The rubber seal on a carriage's end needs a hard outer plate that clamps it and also takes the blow when the carriage reaches its stop. The module uses four, which makes 8,000 a year.

Measure x from the middle and z up from the module's base, in mm. The carriage runs in a trough 39 wide with its floor at z 6. The seal's lip comes out past the plate's sides and lower edge and needs 1.8 there. Two M2.5 button screws clamp the plate at x ±11.5, z 18.5. An 8 mm ball screw turns at x 0, z 16. Hooked wires, 0.6 thick, end at x ±15.5, z 9.4 and 13.6.

Rubber stops 6 wide strike at x ±10.5, z 11.3 with up to 519 N each. Posts 5.4 wide stand right behind those points. Expect grease and damp chips.

Posts back the struck points, so the plate passes the blow on and doesn't have to bend. Thin sheet is enough: stainless 304, 0.61 mm thick, which won't rust under damp chips. It is flat, and one compound die blanks and pierces it in a stroke.

The outline is 35.4 wide and starts at z 7.8, which leaves the lip its 1.8 at both sides and below. It ends at z 25, with corners of 1 mm radius.

The middle hole is 10 mm, 1 mm clear of the screw all round. Clamp holes are 2.7 and wire holes 1.1. No hole comes nearer than 1.8 mm to the place where a stop lands, so the stops meet plain sheet.

CAD program (build123d, mm):

```python
"""Wiper plate."""

from build123d import *

FLOOR = 6
TROUGH_W = 39
AXIS_Z = 16  # the screw's height
ROW_Z = 11.5
ROW_PITCH = 4.2
ROWS = [ROW_Z - ROW_PITCH / 2, ROW_Z + ROW_PITCH / 2]
HOOK_X = 15.5
HOOKS = [(side * HOOK_X, z) for side in (1, -1) for z in ROWS]
CAP_SCREWS = [(side * 11.5, 18.5) for side in (1, -1)]
CAP_HOLE = 2.7
SHIELD_T, SHIELD_GAP, SHIELD_TOP, SHIELD_BORE, SHIELD_R, HOOK_HOLE = 0.61, 1.8, 25, 10, 1, 1.1  # the gap is that to the trough, which the lip spans
SHIELD_W, SHIELD_LOW = TROUGH_W - 2 * SHIELD_GAP, FLOOR + SHIELD_GAP
FORE = (0, 1, 0)


def shield_outline():
    """Of the wiper plate, and of the part of the wiper that it clamps."""
    with BuildSketch() as outline:
        with Locations((0, SHIELD_LOW)):
            RectangleRounded(SHIELD_W, SHIELD_TOP - SHIELD_LOW, SHIELD_R, align=(Align.CENTER, Align.MIN))
    return outline.sketch


def shield_holes():
    """x, z and diameter of each hole in the wiper plate."""
    return [(0, AXIS_Z, SHIELD_BORE), *((x, z, CAP_HOLE) for x, z in CAP_SCREWS), *((x, z, HOOK_HOLE) for x, z in HOOKS)]


with BuildPart() as plate:
    with BuildSketch(Plane.XZ):
        add(shield_outline())
        for x, z, d in shield_holes():
            with Locations((x, z)):
                Circle(d / 2, mode=Mode.SUBTRACT)
    extrude(amount=SHIELD_T, dir=FORE)

result = plate.part
```
